- Front wheel that turns a rubber track round on a crawler in gritty sludge.
- Datum: axle centre and the track's middle plane.
- The track's running face lies 113 mm from the axle. Its guide horns stand 24 mm either side of the middle plane and reach 13 mm inward.
- The wheel sits on a steel hub with a knurled seat, 52 mm in diameter and 28 mm long, centred on the middle plane. A 58 mm collar, 3 mm thick, bounds one end and a 2 mm circlip the other. Both must stay clear of the horns.
- Load: 2,240 N radially, when reversing at full grip. About 15 r/min.
- Sludge gets inside the track and must find a way out.
- Always wet, often submerged.
- Needed: 120 a year.

At 15 r/min, in water and grit, the wheel needs no hard surface, but it must not rust. Acetal does that at about 1.5 kg; the same shape in steel would weigh about 8 kg. At 120 a year it is turned from rod in two chuckings, without a mould.

The tread is 226 mm in diameter and 46 mm wide, which leaves 1 mm to the horns on each side. Its edges have 1.5 mm chamfers to lead the horns in.

Both faces are recessed 9 mm inside a 15 mm thick rim. That leaves a 28 mm web to fill the hub's seat, and hides collar and circlip within the rim. The bore is 0.08 mm under 52 for a press fit on the knurl. Pressure there is 2,240 / (52 x 28) = 1.5 MPa.

Six 40 mm holes on a 140 mm circle let sludge fall through, with 30 mm of web left between them.

The part in CadQuery (millimetres):

```python
"""Idler."""

import cadquery as cq

EDGE = 0.5  # broken edges and lead-ins
SOFT_TIGHT = 0.08
TRACK_IN = 113
WHEEL_HUB_D = 52
WHEEL_TREAD = 46
IDLER_WEB = (196, 28)
RIM_EDGE = 1.5

IDLER_HOLE_D = 40

# Collar and circlip lie inside the rim, clear of the track's guide horns.
tread = WHEEL_TREAD / 2
recess, web = IDLER_WEB[0] / 2, IDLER_WEB[1] / 2
bore = (WHEEL_HUB_D - SOFT_TIGHT) / 2

idler = (
    cq.Workplane("XZ")
    .polyline([
        # rim
        (TRACK_IN - RIM_EDGE, -tread),
        (TRACK_IN, -tread + RIM_EDGE),
        (TRACK_IN, tread - RIM_EDGE),
        (TRACK_IN - RIM_EDGE, tread),
        # upper recess
        (recess + EDGE, tread),
        (recess, tread - EDGE),
        (recess, web),
        # hub bore
        (bore + EDGE, web),
        (bore, web - EDGE),
        (bore, -web + EDGE),
        (bore + EDGE, -web),
        # lower recess
        (recess, -web),
        (recess, -tread + EDGE),
        (recess + EDGE, -tread),
    ])
    .close()
    .revolve(360, (0, 0), (0, 1))
)

holes = (
    cq.Workplane("XY")
    .polarArray(140 / 2, 0, 360, 6)
    .circle(IDLER_HOLE_D / 2)
    .extrude(tread, both=True)
)

result = idler.cut(holes)  # sludge falls out here
```
